Tools are bolted to this part at the end of a welding robot's wrist, to ISO 9409-1-40-4-M6: four M6 and a 6 mm dowel on a 40 circle, round a 25 mm recess. Behind it turns a reducer output, whose face lies 13 mm behind the tool face and has a 20 mm recess 3 deep and eight M4 threads on a 50 circle. It holds 10 kg with the centre of mass 80 mm out and passes 54 N m at peak; a 4 mm gauge pin must find its zero from the side, and dealers' fitters change tools on 200 of them a year.

Repeated tool changes wear threads, so the flange is C45 steel, with M6 threads through its full 13 mm. It is turned, since recess, rim and rear spigot share one axis, and its holes are milled.

The disc is 63 mm across, because the standard's 50 mm rim would cut through the M4 screws. A 20 mm spigot, 2.5 long, centres it in the output. The recess for the tool is 5 mm deep and leaves 8 mm of floor.

Eight M4 heads sink 7 mm into the face, so nothing stands in the tool's way, and 6 mm stays under them. They are set 22.5 degrees from the M6 threads and the dowel, which leaves 3.3 mm of metal between the holes. At about 6 kN each they hold 8 × 6,000 × 0.025 × 0.15 = 180 N m. A reamed hole in the rim, a quarter turn from the dowel, takes the gauge pin.

CAD program (OpenSCAD, mm):

```openscad
// Tool flange.

$fn = 96;

WRIST_L = 115;  // wrist centre to the flange
DRILL_POINT = 140;  // carbide drills on mill and lathe
JIG_POINT = 118;  // twist drills in jigs
FIT = 0.04;  // comes off a spigot's diameter
ZERO_PIN = [4, 6];  // diameter and depth of the holes that an axis is zeroed by
CLEAR_M4 = 4.5;
WRIST_FACE = 21;
WRIST_FLANGE_T = 7;
J6_SEAT = 74;
// holes and recess of ISO 9409-1-40-4-M6
FLANGE_D = 63;
FLANGE_CIRCLE = 40;
FLANGE_RECESS = 25;
WRIST_OUTER_CIRCLE = 50;
WRIST_PILOT = 20;

RING_Z = J6_SEAT + WRIST_FLANGE_T;
FLANGE_T = WRIST_L - RING_Z - WRIST_FACE;
EDGE = 0.5;
eps = 0.5;

TOOL_FLANGE = [
    [0, -FLANGE_T - 2.5],
    [WRIST_PILOT / 2 - 0.5, -FLANGE_T - 2.5],
    [(WRIST_PILOT - FIT) / 2, -FLANGE_T - 2],
    [(WRIST_PILOT - FIT) / 2, -FLANGE_T],
    [FLANGE_D / 2 - EDGE, -FLANGE_T],
    [FLANGE_D / 2, -FLANGE_T + EDGE],
    [FLANGE_D / 2, -EDGE],
    [FLANGE_D / 2 - EDGE, 0],
    [FLANGE_RECESS / 2 + 0.5, 0],
    [FLANGE_RECESS / 2, -0.5],
    [FLANGE_RECESS / 2, -5],
    [0, -5]
];

// Places its children evenly on a circle.
module ring(d, count, start = 0) {
    for (k = [0 : count - 1])
        rotate([0, 0, start + 360 * k / count])
            translate([d / 2, 0, 0])
                children();
}

// A hole from z = 0 down through the flange.
module through_hole(d) {
    translate([0, 0, -FLANGE_T - eps])
        cylinder(d = d, h = FLANGE_T + 2 * eps);
}

module counterbore(d, depth) {
    translate([0, 0, -depth])
        cylinder(d = d, h = depth + eps);
}

// A blind hole from z = 0 down, reamed to depth and drilled 0.2 smaller to drill_depth.
module reamed_hole(d, depth, drill_depth, point) {
    drill_r = (d - 0.2) / 2;
    tip = [0, -drill_depth - drill_r / tan(point / 2)];
    rotate_extrude()
        polygon(concat(
            [[0, eps], [d / 2, eps], [d / 2, -depth], [drill_r, -depth]],
            drill_depth > depth ? [[drill_r, -drill_depth]] : [],
            [tip]
        ));
}

// One of the two radial holes beside a joint: a gauge's two pins enter them when the axis stands at its zero.
module zero_hole(r, angle, z) {
    rotate([0, 0, angle])
        translate([r, 0, z])
            rotate([0, 90, 0])
                reamed_hole(ZERO_PIN[0], ZERO_PIN[1], ZERO_PIN[1], JIG_POINT);
}

difference() {
    rotate_extrude()
        polygon(TOOL_FLANGE);

    // screws to the wrist
    ring(WRIST_OUTER_CIRCLE, 8, 22.5) {
        through_hole(CLEAR_M4);
        counterbore(7.5, 7);
    }

    // M6 taps
    ring(FLANGE_CIRCLE, 4, 45)
        through_hole(6);

    // dowel
    translate([FLANGE_CIRCLE / 2, 0, 0])
        reamed_hole(6, 7, 7 + 1.5, DRILL_POINT);

    zero_hole(FLANGE_D / 2, -90, -FLANGE_T / 2);
}
```
